I need the seat between a robot's cast base and its floor plate, one under each of three corners. Measure everything from the swing axis, lengthways first. Two M20 bolts come down through the foot at 270/320 and 320/270 mm and reach 25 mm below your top face. Under the rear corners the foot runs out to 468 mm lengthways and 365 mm sideways. The plate below is 25 mm mild steel and stays joined to you for good. Its anchor washers, 37 mm across, sit 590 mm out sideways; keep clear of them. When the arm brakes at full stretch, one corner is pulled up with 24 kN. The booth is dusty but dry. We need 1,200 a year.

The pad has to give two M20 bolts a full thread and spread 24 kN into a thinner plate. I cut it from 30 mm S235, which welds without preheating trouble and takes the whole 25 mm of bolt. Each bolt pulls 12 kN.

The outline is a plain rectangle, 290 × 330 mm, centred 335 mm from both centre lines. Lengthways it ends at 480 mm, just past the foot's 468. Sideways it ends at 500 mm, 71 mm short of the anchor washers, so a torch gets all round. The weld is 1.24 m long and carries on average only 24,000 / 1,240 = 19 N per mm. The bolts' pull acts 40 mm off the pad's centre both ways, which raises that to 34 N per mm at the corner nearest the swing axis, still little for a fillet.

Both threads go right through, so they can be tapped without a blind end and chips fall out. They stand at least 80 mm from any edge. The laser gives the outline; only the threads need a machine. The corners have a 3 mm radius.

CAD program (build123d, mm):

```python
"""Pad, drawn from the middle of one face, which lies 335 mm from the swing axis both ways; x runs lengthways and y sideways, away from that axis. This face lies down at one corner and up at the other two."""

import math
from collections import namedtuple
from build123d import *

Holes = namedtuple("Holes", "axis a b points d kind through", defaults=("drill", False))


def rectangle(u0, u1, v0, v1, r=0):
    return [(u0, v0, r), (u1, v0, r), (u1, v1, r), (u0, v1, r)]


def spot(axis, level, u=0, v=0):
    return Vector({"x": (level, u, v), "y": (u, level, v), "z": (u, v, level)}[axis])


Z = Vector(0, 0, 1)
PITCH = {3: 0.5, 4: 0.7, 5: 0.8, 6: 1, 8: 1.25, 10: 1.5, 12: 1.75, 16: 2, 20: 2.5, 24: 3}  # ISO 261, coarse
DOWEL_TRAVEL = 1
PAD_T = 30
PAD_X = 290
PAD_Y = 330
PAD_AT = (335, 335)
FOOT_BOLTS = [(270, 320), (320, 270)]


def figure(corners):
    with BuildSketch() as sketch:
        with BuildLine():
            Polyline(*[corner[:2] for corner in corners], close=True)
        make_face()
        for u, v, *radius in corners:
            if any(radius):
                fillet(sketch.vertices().sort_by_distance((u, v, 0))[0], radius[0])
    return sketch.sketch


def pilot_hole(holes):
    """Diameter and depth of the drill that goes ahead of a tap or reamer."""
    depth = abs(holes.b - holes.a)
    if holes.kind == "tap":
        return holes.d - PITCH[holes.d], depth + 2.5 * PITCH[holes.d]
    return holes.d - 0.25, depth + 2


def drill(*patterns, frame=Location()):
    for holes in patterns:
        way = spot(holes.axis, math.copysign(1, holes.b - holes.a))
        if holes.kind == "slot":
            ends = [spot(holes.axis, holes.a, *p) for p in holes.points]
            with BuildSketch(Plane((ends[0] + ends[1]) / 2, x_dir=ends[1] - ends[0], z_dir=way), mode=Mode.PRIVATE) as slot:
                SlotCenterToCenter(2 * DOWEL_TRAVEL, holes.d)
            extrude(slot.sketch, abs(holes.b - holes.a), way, mode=Mode.SUBTRACT)
            continue
        steps = [(holes.d, abs(holes.b - holes.a))]
        if holes.kind in ("tap", "ream") and not holes.through:
            steps.append(pilot_hole(holes))
        for d, depth in steps:
            add([frame * Solid.make_cylinder(d / 2, depth, Plane(spot(holes.axis, holes.a, *p), z_dir=way)) for p in holes.points], mode=Mode.SUBTRACT)


def plate(thickness, outline, holes=(), windows=(), drilled=()):
    """A plate on z = 0; its outline is a figure or a diameter, and its holes are (diameter, points)."""
    shape, cutouts = None if isinstance(outline, int) else figure(outline), [figure(window) for window in windows]
    with BuildPart() as piece:
        with BuildSketch():
            add(shape) if shape else Circle(outline / 2)
            for d, points in holes:
                with Locations(*points):
                    Circle(d / 2, mode=Mode.SUBTRACT)
            for cutout in cutouts:
                add(cutout, mode=Mode.SUBTRACT)
        extrude(amount=thickness, dir=Z)
        drill(*drilled)
    return piece.part


def on_pad(point):
    return tuple(abs(p) - middle for p, middle in zip(point, PAD_AT))


PAD_HOLES = Holes("z", PAD_T, 0, [on_pad(p) for p in FOOT_BOLTS], 20, "tap", True)


def make_pad(*more):
    return plate(PAD_T, rectangle(-PAD_X / 2, PAD_X / 2, -PAD_Y / 2, PAD_Y / 2, 3), drilled=[PAD_HOLES, *more])


result = make_pad()
```
